This deck closes the tops of a quadcopter's four folding arms, 15 mm above a lower deck; 60 a year, used outdoors. From amidships, x aft, M3 screws pass at (-288 and -246, ±16), (-203, ±27), (-74, -58, -18 and 20, ±50), (16 and 136, ±30), (152, ±38), (182, 193.5 and 205, ±26) and (67, -69), the last with a 2 mm dowel 4 mm aft. Arms turn on M4 bolts at (-131, ±64) and (81, ±56); M4 clamp bolts 36 mm out swing from 114° to 14° off the tail in front and 51° to 0° behind; there the arms push up with 183 N, and lock at both ends by an 8 mm spigot, while grommets for 8 and 16 mm holes sit at x = -230 and -77, a 32 x 28 mm lead window at 17, and a 38 mm wide radio is strapped at 183.

Everything here is a hole or a slot in one plane, so I rout it from 2 mm quasi-isotropic carbon fibre laminate in one set-up, under dust extraction. That needs no tooling. Phenolic laminate is cheaper and doesn't conduct, but it is too weak for the arms. If this deck takes the whole 183 N, 36 mm from a rear pivot, that is 6,600 N mm across about 90 mm of plate, or 110 MPa, where phenolic breaks at 100 to 135 MPa; at 7 GPa it would also bend by about 7 mm. The carbon laminate bears over 400 MPa and bends by about 1 mm. Carbon conducts, so I line the lead window with 113 mm of rubber edge strip, 1 mm thick, which leaves 30 x 26 mm for the leads. The radio can still lie on the deck, as its case is closed and its aerial stands on the deck above. In the wet, carbon also corrodes bare aluminium, so I ask the designers of the spacers, thumb nuts and mast socket that touch this deck to have them anodised.

The arc slots are 4.2 mm wide for the M4 clamp bolts. At each end I open an 8.1 mm round seat, so the 8 mm spigot locks the arm by shape with 0.05 mm of play all round. The outline follows the slots out into four ears. At the tightest place, the spread rear arm, 7 mm of plate remains outside the seat.

Towards the nose the deck narrows to a tongue about 52 mm wide, which still holds the screws at ±16. The tail tapers too, around the radio, with two strap slots 2.5 mm wide close to the radio's sides. The dowel gets a 2.1 mm hole. Six further windows along the keel let air through and save mass, with 4 mm corner radii; no lead crosses their bare edges.

CAD program (FreeCAD, mm):

```python
"""Arm deck."""

import math
import FreeCAD as App
import Part
from FreeCAD import Vector

SIDES = (-1, 1)
M3_CLEAR = 3.2
M4_CLEAR = 4.2
PLATE_T = 2  # quasi-isotropic carbon fibre laminate
COLUMNS = [(x, s * y) for x, y in ((-203, 27), (-74, 50), (20, 50), (152, 38)) for s in SIDES]
POSTS = [(x, s * y) for x, y in ((-58, 50), (-18, 50), (182, 26), (193.5, 26), (205, 26)) for s in SIDES]
EARS = [(-186, 46, 15), (-160, 106, 8), (-120, 112, 20), (-90, 90, 20), (-72, 57, 45), (28, 57, 15), (62, 80, 8),
        (106, 98, 8), (130, 70, 20), (140, 46, 10), (162, 45, 8), (176, 32, 10)]
ARM_DECK_OUTLINE = [(-302, 26, 8), (-225, 26, 15), *EARS, (250, 32, 10), (268, 26, 5)]
WINDOW_R = 4
ARM_DECK_WINDOWS = [(-165, 0, 48, 40), (-106, 0, 26, 56), (-34, 0, 40, 40), (58, 0, 26, 40), (112, 0, 60, 30), (232, 0, 40, 22)]
LEAD_GROMMET, SUPPLY_GROMMET = (8, 5, 12, 1.8), (16, 12, 20, 2)  # hole, bore, flange diameter and thickness
LEAD_HOLE, SUPPLY_D = LEAD_GROMMET[0], SUPPLY_GROMMET[0]
SUPPLY_HOLE = (-77, 0)
AERIAL_HOLES = [(-230, 0), (-222, 0)]
MAIN_WINDOW = (32, 28)  # for the leads; lined with a 1 mm rubber edge strip
MAIN_WINDOWS_X = (17, 33)
CLAMP_R = 36  # radius of the arc slots
FRONT_PIVOT, FRONT_SPREAD, FRONT_FOLD = (-131, 64), 114, 100  # spread: degrees from the tail
REAR_PIVOT, REAR_SPREAD, REAR_FOLD = (81, 56), 51, 51
SEAT_D = 8.1
ARMS = [("front left", -1, FRONT_PIVOT, FRONT_SPREAD, FRONT_FOLD, 35, -1, 1),
        ("front right", 1, FRONT_PIVOT, FRONT_SPREAD, FRONT_FOLD, 0, 1, 1),
        ("rear left", -1, REAR_PIVOT, REAR_SPREAD, REAR_FOLD, 0, 1, -1),
        ("rear right", 1, REAR_PIVOT, REAR_SPREAD, REAR_FOLD, -51, -1, 1)]
STRAP_SLOT = (22, 3)
RADIO = (107, 38, 22)
RADIO_STRAP_X = 183
MAST_AT = (67, -69)
DOWEL_D = 2
DOWEL_X = 4
DAMPERS = [(x, s * 16) for x in (-288, -246) for s in SIDES]  # screws in the nose tongue
BOX_SCREWS = [(x, s * 30) for x in (16, 136) for s in SIDES]  # 120 x 60 mm pattern


def polar(r, degrees):
    return Vector(r * math.cos(math.radians(degrees)), r * math.sin(math.radians(degrees)), 0)


def line(a, b):
    return Part.LineSegment(a, b).toShape()


def arc(a, b, c):
    return Part.Arc(a, b, c).toShape()


def rounded_polygon(corners):
    """A face with the corners (x, y, radius)."""
    points = [Vector(x, y, 0) for x, y, _ in corners]
    arcs = []
    for i, (_, _, r) in enumerate(corners):
        p = points[i]
        u = (points[i - 1] - p).normalize()
        v = (points[(i + 1) % len(points)] - p).normalize()
        half = u.getAngle(v) / 2
        t = r / math.tan(half)
        middle = p + (u + v).normalize() * (r / math.sin(half) - r)
        arcs.append((p + u * t, middle, p + v * t))
    edges = []
    for i, points_on_arc in enumerate(arcs):
        edges.append(arc(*points_on_arc))
        edges.append(line(points_on_arc[2], arcs[(i + 1) % len(arcs)][0]))
    return Part.Face(Part.Wire(edges))


def deck_plate(outline, windows, holes, slots):
    """A deck that is symmetric about the keel, with its windows, its round holes {diameter: places} and its slots."""
    corners = [(x, -y, r) for x, y, r in outline] + outline[::-1]
    openings = list(slots)
    for x, y, length, width in windows:
        openings.append(rounded_polygon([(x + i * length / 2, y + j * width / 2, WINDOW_R)
                                         for i, j in ((-1, -1), (1, -1), (1, 1), (-1, 1))]))
    for d, places in holes.items():
        for x, y in places:
            circle = Part.Circle(Vector(x, y, 0), Vector(0, 0, 1), d / 2).toShape()
            openings.append(Part.Face(Part.Wire([circle])))
    up = Vector(0, 0, PLATE_T)
    return rounded_polygon(corners).extrude(up).cut([opening.extrude(up) for opening in openings])


PIVOTS = [(x, side * y) for _, side, (x, y), *_ in ARMS]


def fold_slots():
    """The arc slots that the clamp bolts swing in, and the round seats at their ends, where the spigots lock the arms."""
    inner, outer = CLAMP_R - M4_CLEAR / 2, CLAMP_R + M4_CLEAR / 2
    seat_r = SEAT_D / 2
    # angles from the centre of a seat to where its circle meets the sides of the slot
    inner_angle, outer_angle = (math.degrees(math.acos((CLAMP_R**2 + r**2 - seat_r**2) / (2 * CLAMP_R * r)))
                                for r in (inner, outer))
    slots = []
    for pivot, (_, side, _, spread, fold, *_) in zip(PIVOTS, ARMS):
        centre = Vector(pivot[0], pivot[1], 0)
        start, middle, end = (side * (spread - fold * k) for k in (0, 0.5, 1))
        outer_start = centre + polar(outer, start - side * outer_angle)
        outer_end = centre + polar(outer, end + side * outer_angle)
        inner_start = centre + polar(inner, start - side * inner_angle)
        inner_end = centre + polar(inner, end + side * inner_angle)
        start_tip = centre + polar(CLAMP_R, start) + polar(seat_r, start + side * 90)
        end_tip = centre + polar(CLAMP_R, end) + polar(seat_r, end - side * 90)
        slots.append(Part.Face(Part.Wire([
            arc(outer_start, centre + polar(outer, middle), outer_end),
            arc(outer_end, end_tip, inner_end),
            arc(inner_end, centre + polar(inner, middle), inner_start),
            arc(inner_start, start_tip, outer_start),
        ])))
    return slots


def strap_slots(places_x, inside, size):
    slots = []
    half, r = size[0] / 2, size[1] / 2
    for x in places_x:
        for s in SIDES:
            y = s * (inside + size[1]) / 2
            a, b = Vector(x - half, y - r, 0), Vector(x + half, y - r, 0)
            c, d = Vector(x + half, y + r, 0), Vector(x - half, y + r, 0)
            slots.append(Part.Face(Part.Wire([
                line(a, b),
                arc(b, Vector(x + half + r, y, 0), c),
                line(c, d),
                arc(d, Vector(x - half - r, y, 0), a),
            ])))
    return slots


holes = {M3_CLEAR: COLUMNS + POSTS + BOX_SCREWS + DAMPERS + [MAST_AT], M4_CLEAR: PIVOTS, LEAD_HOLE: AERIAL_HOLES[:1], SUPPLY_D: [SUPPLY_HOLE],
         DOWEL_D + 0.1: [(MAST_AT[0] + DOWEL_X, MAST_AT[1])]}
slots, straps = fold_slots(), strap_slots([RADIO_STRAP_X], RADIO[1], (STRAP_SLOT[0], 2.5))
deck = deck_plate(ARM_DECK_OUTLINE, [*ARM_DECK_WINDOWS, (MAIN_WINDOWS_X[0], 0, *MAIN_WINDOW)], holes, slots + straps)

result = deck
Part.show(result)
```
